The forearm of a palletizing robot hangs beside its lower arm, on a shaft fixed at one end only. Distances count from the lower arm's machined face, which has a 100 mm bore, 21 mm deep, and eight M16 threads on a 156 mm circle. The forearm's two taper roller bearings, 100 mm in bore, lie between 60 and 260 mm, and are clamped by an M90 × 2 nut on a spacer between their inner rings. For 16 mm at each end the spacer's bore is wider, and holes lead the grease outward from there. A lip seal runs on 120 mm at 45 to 57 mm. Further out, a small levelling crank turns on two 50 mm taper bearings between 302 and 368 mm, behind a 60 mm seal, with a spacer and an M45 × 1.5 nut. In the worst pose the forearm loads the shaft with 35 kN at 160 mm, and the levelling crank with 8 kN at 335 mm. Grease must reach the forearm's bearings from outside. 300 a year.

An overhung shaft bends most near its root, so its diameters step down from there outward. I turn it from tempered 42CrMo4 in one piece, which keeps both bearing pairs on one axis.

A spigot centres it in the arm, and a flange 196 mm across and 19 mm thick takes the eight screws. Next to it stands a 120 mm collar, which is the seal's track and the first bearing's shoulder. Where the collar steps down to 100 mm, the moment is at most 35 kN × 100 mm + 8 kN × 275 mm = 5.7 kN m, which gives 58 MPa. That leaves ample room for shocks and for the notch at the shoulder.

The bearing seats are 0.02 mm under size, so the inner rings slide on, and the nuts clamp them on their spacers, which are ground to set the preload. A relief groove precedes each thread.

Grease enters at the flange's rim, follows a 13 mm bore along the axis, and leaves by a 6 mm cross hole between the forearm's bearings.

The model, in FreeCAD:

```python
"""Elbow shaft. Z points away from the arm, and is 0 midway between the forearm's bearings; the arm's face is at z = -160."""

import math
import FreeCAD as App
import Part
from FreeCAD import Vector

SLIP = 0.02
CLEAR = {3: 3.4, 4: 4.5, 5: 5.5, 6: 6.6, 8: 9, 10: 11, 12: 13.5, 16: 17.5, 20: 22, 24: 25}
FAR_CHEEK = (-160, -115)
BELL_BEARINGS = (142, 208)
PIN_D = 50
COLLAR_D = 60
BIG_TAPER_BORE, BIG_TAPER_CONE = 100, 34
ELBOW_BEARING = 100
ELBOW_PCD = 156
ELBOW_FLANGE = -141


def polar(r, angle):
    return r * math.cos(math.radians(angle)), r * math.sin(math.radians(angle))


def circle_of(pcd, count, start=0):
    return [polar(pcd / 2, start + 360 * k / count) for k in range(count)]


def contour(z, steps, lead):
    """Radius and height along the outside, with a chamfer on each outer corner."""
    points = [(0, z)]
    for k, (d, end) in enumerate(steps):
        before = steps[k - 1][0] if k > 0 else 0
        after = steps[k + 1][0] if k + 1 < len(steps) else 0
        low = min(lead, max(0, (d - before) / 2))
        high = min(lead, max(0, (d - after) / 2))
        points += [(d / 2 - low, z), (d / 2, z + low), (d / 2, end - high), (d / 2 - high, end)]
        z = end
    points.append((0, z))
    return [p for k, p in enumerate(points) if k == 0 or math.dist(p, points[k - 1]) > 1e-6]


def turn(z0, steps, lead):
    points = [Vector(r, 0, z) for r, z in contour(z0, steps, lead)]
    profile = Part.Face(Part.makePolygon(points + points[:1]))
    return profile.revolve(Vector(0, 0, 0), Vector(0, 0, 1), 360)


ELBOW_SPOTS = circle_of(ELBOW_PCD, 8, 22.5)
FIT = 0.05  # off a pilot
NUT_THREAD, ELBOW_THREAD, ELBOW_COLLAR = (45, 1.5), (90, 2), 120
RELIEF = NUT_THREAD[0] - 2.4
Z0 = FAR_CHEEK[0] - 20
ELBOW_SHAFT = [
    (BIG_TAPER_BORE - FIT, FAR_CHEEK[0]), (196, ELBOW_FLANGE), (ELBOW_COLLAR, -ELBOW_BEARING), (BIG_TAPER_BORE - SLIP, ELBOW_BEARING - 2),
    (ELBOW_THREAD[0] - 3, ELBOW_BEARING + 3), (ELBOW_THREAD[0], ELBOW_BEARING + 24), (COLLAR_D, BELL_BEARINGS[0]), (PIN_D - SLIP, BELL_BEARINGS[1] - 3),
    (RELIEF, BELL_BEARINGS[1] + 1), (NUT_THREAD[0], BELL_BEARINGS[1] + 12)]
ELBOW_SPACE = ELBOW_BEARING - BIG_TAPER_CONE
GREASE_ROOM = 16  # at each end of a spacer's bore

# Bolt holes through the flange
holes = [Part.makeCylinder(CLEAR[16] / 2, 20, Vector(x, y, FAR_CHEEK[0])) for x, y in ELBOW_SPOTS]

# Grease way along the axis, with the drill's point
way_end = 12 - ELBOW_SPACE
holes.append(Part.makeCylinder(13 / 2, way_end - Z0, Vector(0, 0, Z0)))
holes.append(Part.makeCone(13 / 2, 0, 0.3 * 13, Vector(0, 0, way_end)))

# Nipple's thread and its way in to the axis, both begun 1 mm outside the flange
ELBOW_NIPPLE = Vector(98 + 1, 0, (FAR_CHEEK[0] + ELBOW_FLANGE) / 2)  # the arm's blind seat closes the end of its grease way
holes.append(Part.makeCylinder(10 / 2, 8 + 1, ELBOW_NIPPLE, Vector(-1, 0, 0)))
holes.append(Part.makeCylinder(9 / 2, 95 + 1, ELBOW_NIPPLE, Vector(-1, 0, 0)))

# Way out to the spacer's bore
outlet = Vector(0, BIG_TAPER_BORE / 2, GREASE_ROOM / 2 - ELBOW_SPACE)
holes.append(Part.makeCylinder(6 / 2, 48, outlet, Vector(0, -1, 0)))

result = turn(Z0, ELBOW_SHAFT, lead=1).cut(holes)
Part.show(result)
```
